- Needed: 60,000 a year, twelve for each motor.
- Job: close a wound stator slot toward the bore, hold the wires out of the air gap and complete the slot's insulation.
- Datum: stator axis. The lined slot is 5.7 wide at radius 17.4 and 7.0 at radius 19.9, with straight sides.
- The slot's mouth, 2.4 wide, opens inward from radius 17.4; the rotor turns at radius 16.2.
- The core is 90 long, and the slot's paper liner stands 2.5 out at each end.
- It is pushed in lengthwise after winding, then varnished.
- 220 V from an inverter, alternating field at 400 Hz, class F (155 °C).

A metal strip would carry eddy currents in the 400 Hz field and could not insulate, so this is glass-fibre plastic. One pultruded section, sawn to 95 mm, serves every slot and ends level with the liner.

The section is a U, 2.5 mm high. Its 0.7 mm web lies across the slot's mouth and its 0.5 mm legs point outward, inside the liner's sides. The overlap closes the insulation all round; a flat strip would leave a seam at each edge.

The legs spread with the slot's sides, from 5.7 to 7.0 mm over the outside. The wedge therefore cannot move inward, and at 5.7 mm it is far wider than the 2.4 mm mouth. Its inner face stays 1.2 mm from the rotor.

The model, in CadQuery:

```python
"""Slot wedge."""

from math import cos, radians, tan
import cadquery as cq

STACK_L = 90
SLOTS = 12
TOOTH = 3
SLOT_TOP = 17.4
LINER_T, CUFF, WEDGE_T, WEDGE_H, WEDGE_LEG = 0.25, 2.5, 0.7, 2.5, 0.5


def slot_half(x, inset=0):
    """Half the width of the stator slot that lies along +x, between parallel teeth."""
    return x * tan(radians(180 / SLOTS)) - (TOOTH / 2 + inset) / cos(radians(180 / SLOTS))


def wedge_section():
    """A U whose legs overlap the liner's, so that the slot's insulation is closed all round."""
    web = SLOT_TOP + WEDGE_T
    tip = SLOT_TOP + WEDGE_H
    inner = LINER_T + WEDGE_LEG
    half = [
        (SLOT_TOP, slot_half(SLOT_TOP, LINER_T)),
        (tip, slot_half(tip, LINER_T)),
        (tip, slot_half(tip, inner)),
        (web, slot_half(web, inner)),
    ]
    u = half + [(x, -y) for x, y in reversed(half)]
    return cq.Workplane("XY").polyline(u).close()


wedge = wedge_section().extrude(STACK_L + 2 * CUFF)

result = wedge
```
